- Insulates one side of a wound motor tooth from its coil, and the coil's open side from the slot.
- Tooth: 42 mm long, 6.4 mm wide, with 8.6 mm between its shoe and the yoke, which lie 31.4 and 40 mm from the motor's axis.
- The next tooth's half of the slot begins at a plane 15° from the tooth's middle. Stay 0.15 mm short of it.
- Coil: 0.75 mm enamelled wire, wound tightly onto the liner. Every tenth of a millimetre of insulation costs copper.
- Voltage: a drive on up to 480 V. Surface path from wire to iron at the stack's ends: 3 mm.
- Up to 130 °C, soaked in resin afterwards.
- 480,000 a year.

Aramid paper stands far more than 130 °C and bonds to the resin. At 0.25 mm it insulates well beyond the drive's voltage and still leaves the slot to the copper.

One strip does the whole job, so there is no seam at the corners, where the wire presses hardest. It runs under the shoe, down the tooth and along the yoke, with a 4 mm flap at each end. Flat, it is about 28 mm wide, cut on a steel-rule die and creased hot in four places.

The flaps stand open while the tooth is wound and are then folded over the coil. Together they cover 8 mm of its 8.6 mm side.

The strip is 48 mm long: the 42 mm stack and 3 mm past each end for the surface path.

The model, in build123d:

```python
"""Slot liner. Lines one side of a tooth in one length; its flaps are folded over the wound coil."""

from math import cos, radians, tan
from build123d import *

DRAFT = 0.8  # default angle of slope(), in degrees; not used for this part
TEETH = 12
STACK = 42
TOOTH_W = 6.4
SHOE_X = 31.4
YOKE_X = 40
LINER, LINER_OUT, FLAP, SLOT_GAP = 0.25, 3, 4, 0.15  # slot paper: past the stack, over the coil, short of the slot's middle
ROW = STACK / 2


def polar(radius, angle, z=0):
    return Vector(radius, 0, z).rotate(Axis.Z, angle)


def slope(height, angle=DRAFT):
    return height * tan(radians(angle))


def slot_edge(x, inset=0):
    """How far a wound tooth reaches from its middle, short of its neighbour."""
    return slope(x, 180 / TEETH) - (SLOT_GAP + inset) / cos(radians(180 / TEETH))


def liner_line():
    """The middle of the slot paper: flap, shoe, tooth, yoke, flap."""
    half, flap = LINER / 2, polar(FLAP, 180 / TEETH)
    shoe, yoke = (Vector(x, slot_edge(x, half)) for x in (SHOE_X + half, YOKE_X - half))
    return [shoe + flap, shoe, *(Vector(at.X, TOOTH_W / 2 + half) for at in (shoe, yoke)), yoke, yoke - flap]


with BuildPart() as liner:
    with BuildSketch():
        with BuildLine():
            FilletPolyline(*liner_line(), radius=1.5 * LINER)
        trace(line_width=LINER)
    extrude(amount=ROW + LINER_OUT, both=True)

result = liner.part
```
